- Needed: 2,000 a year, one for each oven.
- Job: the upright axle of a small roller, which the door's latch pulls on.
- Datum: top face of the upper of two ears; down is positive.
- Ears: 2 thick, 34 over both, with 5.2 mm holes. The roller between them has a 5.1 mm bore and is 29.4 long.
- Load: at worst 215 N sideways, from a hook 5 mm wide at mid-length.
- The axle goes in from above, after the roller, and must not work out in either direction. Service staff should be able to take it out without damage.
- Room: 10 above and 10 below the ears, within 8 mm of the axis.
- Indoor air; wiped with alcohol.

A head at the top and a clip at the bottom hold the pin, and the clip comes off again. That means a turned part; free-cutting stainless 303 resists the alcohol.

The shank is 5 mm, for the roller's 5.1 bore. Taken as a beam between the ears' middles, 32 apart, with all the load in the centre, it sees 215 x 32 / 4 / 12.3 = 140 MPa. A 4 mm pin would reach 274, more than this steel's proof stress of about 240.

The head is 7.5 across and 2 high, so it can't pass a 5.2 mm hole. The groove starts at 34.6, which gives 0.6 of play over the ears. It is 4 mm across and 0.75 wide, for a standard 0.7 mm clip to DIN 6799. Another 2 mm of shank backs the clip, with a chamfer that leads the pin through roller and lower ear.

CAD program (CadQuery, mm):

```python
"""Keeper pin. Hangs from its head on z = 0, the upper ear's top face; z points up here, so the brief's depths are negative"""

import cadquery as cq

KEEPER_H = 34
KEEPER_PIN = 5
KEEPER_CLIP = 4
CLIP_GROOVE = 0.75
PIN_END = 2
END_PLAY = 0.6


def turned(profile):
    """A round body about z from its half section (radius, z)."""
    return cq.Workplane("XZ").polyline(profile).close().revolve(360, (0, 0, 0), (0, 1, 0))


def clipped_end(d, groove, z):
    """Half section of a pin's end above z, grooved for a DIN 6799 clip."""
    land = z + CLIP_GROOVE
    return [(d / 2, z), (groove / 2, z), (groove / 2, land), (d / 2, land), (d / 2, land + PIN_END - 0.5), (d / 2 - 0.5, land + PIN_END), (0, land + PIN_END)]


head, end = 0.75 * KEEPER_PIN, clipped_end(KEEPER_PIN, KEEPER_CLIP, KEEPER_H + END_PLAY)

result = turned([(0, 2), (head - 0.5, 2), (head, 1.5), (head, 0), (KEEPER_PIN / 2, 0), *[(r, -z) for r, z in end]])
```
